Design a landing leg for a 0.7 kg racing quadcopter that comes down hard on grass and gravel. Origin: the leg's screw, at the underside of the arm socket above.

- The socket's underside is flat round the screw. An M3 screw comes down through it, and a lock nut, 5.5 mm across flats, is fitted from below.
- Two ribs on the socket, 12.7 mm apart, stand on either side of the leg near the screw and keep it from turning.
- The ground is 26.4 mm below the origin.
- The belly sits 6 mm above the ground. In a hard landing the leg must give way until the belly touches, then spring back.
- Nobody should need a second spanner to hold the nut.
- There are four on each aircraft, so 8,000 a year, and they are a common spare.

Giving way by 6 mm and springing back rules out a stiff leg. The socket and the boss hold the leg flat for 5.5 mm from the screw, so only the rest bends, and I estimate 6 % strain at full bend, still to be tested. Dry glass-filled nylon breaks at about 3.5 %, so this is unfilled PA6, injection moulded. Fresh from the mould it is dry too, yields at about 4 % and would stay bent. The legs must therefore be conditioned in warm water or moist air before they are fitted or sold as spares: with its normal share of water, PA6 yields only well above 6 %.

The leg is a single bent strip. It lies flat under the socket, turns down 15.5 mm from the screw, and reaches the ground about 25 mm out. The rake lets a vertical blow bend it instead of loading it as a column. It thins from 2.8 mm at the root to 2.3 mm at the foot and narrows on the way down, which spreads the bending along its length. A 2.5 mm radius inside the knee keeps the strain from gathering there.

At 12 mm the root leaves 0.3 mm to each rib. A boss under the screw has a hexagonal pocket 2.4 mm deep, which holds the nut while the screw is driven from above.

The model, in build123d:

```python
"""Leg. A raked strip; the origin is on its bolt, in the face that lies under the arm's socket."""

import math
from build123d import *

ARM_Z = 34.5  # height of the arm's axis above the ground
DRAFT = 3  # on faces where the mould shuts
CORE_DRAFT = 1.5
M3_CLEAR = 3.4
M3_POCKET = 5.7
TUBE_H = 11
ROOT_WALL = 2.6  # round the tubes in the chassis' sockets
ROOT_H = TUBE_H / 2 + ROOT_WALL
BOSS_D = 8
LEG_W, LEG_T, LEG_TIP_T, LEG_HEEL, LEG_KNEE, LEG_TOE, LEG_FOOT = 12, 2.8, 2.3, -5.5, 15.5, 25, 2.5
LEG_H = ARM_Z - ROOT_H
LEG_BACK = [(LEG_HEEL, 0), (LEG_KNEE, 0), (LEG_TOE, -LEG_H + LEG_FOOT)]


def tan(degrees):
    return math.tan(math.radians(degrees))


def polar(length, degrees):
    return Vector(length, 0, 0).rotate(Axis.Z, degrees)


def drafted(outline, z0, z1, taper=DRAFT, radius=0):
    """A prism that narrows from its outline at z0 to z1."""
    with BuildPart() as prism:
        with BuildSketch(Plane.XY.offset(z0)) as plan:
            Polygon(*outline, align=None)
            if radius:
                fillet(plan.vertices(), radius)
        face = plan.sketch.face()
        rising = face if face.normal_at().Z * (z1 - z0) > 0 else -face
        add(Solid.extrude_taper(rising, (0, 0, z1 - z0), taper))
    return prism.part


def rectangle(x0, x1, y0, y1):
    return [(x0, y0), (x1, y0), (x1, y1), (x0, y1)]


def cone(at, d, z0, z1, taper=CORE_DRAFT):
    """A boss or core pin of diameter d at z0 that narrows toward z1."""
    return Solid.make_cone(d / 2, d / 2 - abs(z1 - z0) * tan(taper), abs(z1 - z0), Plane((*at, z0), z_dir=(0, 0, z1 - z0)))


def hexagon(at, flats, turn=0):
    return [tuple(Vector(*at) + polar(flats / math.sqrt(3), turn + 60 * k))[:2] for k in range(6)]


with BuildPart() as leg:
    with BuildSketch(Plane.XZ) as side:
        knee, shin = (LEG_KNEE - 2, -LEG_T), LEG_TOE - LEG_TIP_T
        Polygon(*LEG_BACK, (LEG_TOE - 0.2, -LEG_H), (shin, -LEG_H), (shin - 0.2, -LEG_H + LEG_FOOT), knee, (LEG_HEEL + 0.2, -LEG_T), align=None)
        fillet(side.vertices().sort_by_distance(knee)[0], 2.5)
        fillet(side.vertices().group_by(Axis.Y)[0], 0.8)
    extrude(amount=LEG_W, both=True)
    add(drafted(rectangle(-20, 40, -LEG_W / 2, LEG_W / 2), 0, -LEG_H - 1, 5), mode=Mode.INTERSECT)
    add(cone((0, 0), BOSS_D + 1.6, -LEG_T + 0.5, -LEG_T - 2.4))
    add(drafted(hexagon((0, 0), M3_POCKET + 0.1), -LEG_T - 3, -LEG_T, 1), mode=Mode.SUBTRACT)
    Hole(M3_CLEAR / 2)

result = leg.part
```
